A boat trailer's winch post is stayed by a short upright brace that stands on the drawbar. When the winch pulls its rated 4 kN, the post tips back and the brace lifts with 20 kN. This part ties the brace down.

- Datum: midway between two M10 bolts, class 8.8, set 24 mm apart across the drawbar. They run down through it to a plate below.
- The drawbar's top is flat, 50.8 mm wide, with 4 mm walls and 7 mm corner radii.
- The brace is a 45 × 6 mm flat, its width across the drawbar, centred 16 mm aft of the datum. It is permanently joined to this part.
- A spanner must reach both bolt heads, 16 mm across flats.
- Outdoors, often splashed with salt water.
- One per trailer, 1,000 a year.

The brace pulls 16 mm aft of the bolts, so the foot tips about its front edge and levers on them. With that edge 26 mm ahead, the bolts carry 20 × 42 / 26 = 32 kN together. That is 16 kN each, under half of an M10's 33 kN proof load.

The same offset bends the foot: 20 kN × 16 mm = 320 N·m at the holes. A 15 mm thickness over the 38 mm left between and beside them gives 225 MPa, within S355. At 10 mm it would be 506 MPa.

It is therefore a piece of 60 × 15 mm flat bar, sawn to 52 mm, with two 11 mm holes, welded to the brace and galvanised with it. The 60 mm width spans the drawbar's whole flat, 36.8 mm between the corner radii, so the front edge bears out to the corners beside the side walls, and not just on the middle of the thin roof. The bolt heads clear the brace by nearly 4 mm. The weld along the brace's front lies in that gap, so its leg must be kept to 3 mm. With the same weld along the back, two throats of 2.1 × 45 mm carry the 20 kN at 106 MPa, about half of what is allowed on mild steel.

CAD program (OpenSCAD, mm):

```openscad
// Brace foot. Origin between its bolts. At the winch's rated pull the brace lifts with 20 kN, and the foot levers 16 kN onto each bolt.

$fn = 96;

CLEAR = 11;  // clearance hole for M10, ISO 273
BRACE_BOLT_Y = 12;
FOOT_L = 52;
FOOT_W = 60;
FOOT_T = 15;

eps = 0.01;

module foot() {
    difference() {
        translate([-FOOT_L / 2, -FOOT_W / 2, 0])
            cube([FOOT_L, FOOT_W, FOOT_T]);
        for (y = [-BRACE_BOLT_Y, BRACE_BOLT_Y])
            translate([0, y, -eps])
                cylinder(d = CLEAR, h = FOOT_T + 2 * eps);
    }
}

foot();
```
